A slide table is pushed by two parallel rods. If they were fixed rigidly to its front plate, small errors would bind them. This piece joins one rod to the plate and lets it float. Origin: the rod's end face.

- Rod: 12 mm across, with an M6 thread, 12.5 mm tapped.
- Plate: its rear face is 4.5 mm ahead of the rod's end. It has an 8.5 mm web with a 13 mm slot open on one side, then a 20 mm recess, 6.5 mm deep.
- The plate is slid on sideways after this piece is fitted.
- Nothing may stand out of the plate's front.
- At home, the end behind the plate enters a 26 mm bore.
- Load: 344 N pushing, 265 N pulling, several million times a year.
- Tightened from the front by hand tool.
- 3,000 a year.

A spool answers this: a neck that sits in the slot and a flange on each side to push and pull. The neck is 12 mm in a 13 mm slot, so the rod can shift 0.5 mm either way. It is 8.7 mm long over the 8.5 mm web, which leaves 0.2 mm of end play and little knock on reversal.

The 18 mm flanges overlap the slot by 2.5 mm a side, yet pass into the recess and the bore. The front one ends 1.8 mm inside the plate's face.

An M6 stud, 10 mm long, screws into the rod. Pulling puts 265/16.6 = 16 MPa on its 4.6 mm relief. A 5 mm hexagon socket takes the key from the front.

Everything but the socket is round, so the piece is turned from free-cutting 303 in two clampings and then broached.

CAD program (FreeCAD, mm):

```python
"""Floating bushing."""

import math
import FreeCAD as App
import Part
from FreeCAD import Vector

LEAD = 0.5  # lead-in chamfers
MOUTH_D = 26
SLIP = 0.1  # the socket is this much wider than its key
PLATE_WEB = 8.5
SPOOL_D, SPOOL_FLANGE, SPOOL_NECK_D, SPOOL_NECK_L = 18, 4.5, 12, PLATE_WEB + 0.2
SPOOL_L = 2 * SPOOL_FLANGE + SPOOL_NECK_L
STUD_D, STUD_L, STUD_RELIEF_D, STUD_RELIEF_L = 6, 10, 4.6, 2
SOCKET_AF, SOCKET_DEPTH = 5, 4
DRILL_POINT = 140


def turned(*profile):
    """The solid of a profile of (radius, z) about the z axis."""
    points = [Vector(r, 0, z) for r, z in profile]
    face = Part.Face(Part.makePolygon(points + points[:1]))
    return face.revolve(Vector(0, 0, 0), Vector(0, 0, 1), 360)


def drilled(d, depth, mouth):
    """A drilled hole down from z = 0, with a chamfered mouth. The depth leaves out the drill's point."""
    point = d / 2 / math.tan(math.radians(DRILL_POINT / 2))
    return turned((0, 0), (d / 2 + mouth, 0), (d / 2, -mouth), (d / 2, -depth), (0, -depth - point))


def groove(part, d, z0, z1):
    """Turns the part down to d between two heights."""
    return part.cut(turned((d / 2, z0), (MOUTH_D, z0), (MOUTH_D, z1), (d / 2, z1)))


def threaded_end(d, length, relief_d, relief_l):
    """A stud below z = 0, with a relief at its shoulder and a chamfer to the thread's root."""
    tip = (d - relief_d) / 2
    return turned((0, 0), (relief_d / 2, 0), (relief_d / 2, -relief_l), (d / 2, -relief_l), (d / 2, tip - length), (relief_d / 2, -length), (0, -length))


bushing = Part.makeCylinder(SPOOL_D / 2, SPOOL_L)
bushing = bushing.makeChamfer(LEAD, [e for e in bushing.Edges if isinstance(e.Curve, Part.Circle)])
bushing = groove(bushing, SPOOL_NECK_D, SPOOL_FLANGE, SPOOL_FLANGE + SPOOL_NECK_L)
bushing = bushing.fuse(threaded_end(STUD_D, STUD_L, STUD_RELIEF_D, STUD_RELIEF_L)).removeSplitter()

socket_pilot = drilled(SOCKET_AF + 0.2, SOCKET_DEPTH + 1.5, LEAD)
bushing = bushing.cut(socket_pilot.translated(Vector(0, 0, SPOOL_L)))

corner_r = (SOCKET_AF + SLIP) / 2 / math.cos(math.radians(30))
corners = [Vector(corner_r * math.cos(math.radians(a)), corner_r * math.sin(math.radians(a)), SPOOL_L) for a in range(0, 360, 60)]
socket = Part.Face(Part.makePolygon(corners + corners[:1])).extrude(Vector(0, 0, -SOCKET_DEPTH))
bushing = bushing.cut(socket)

result = bushing.removeSplitter()
Part.show(result)
```
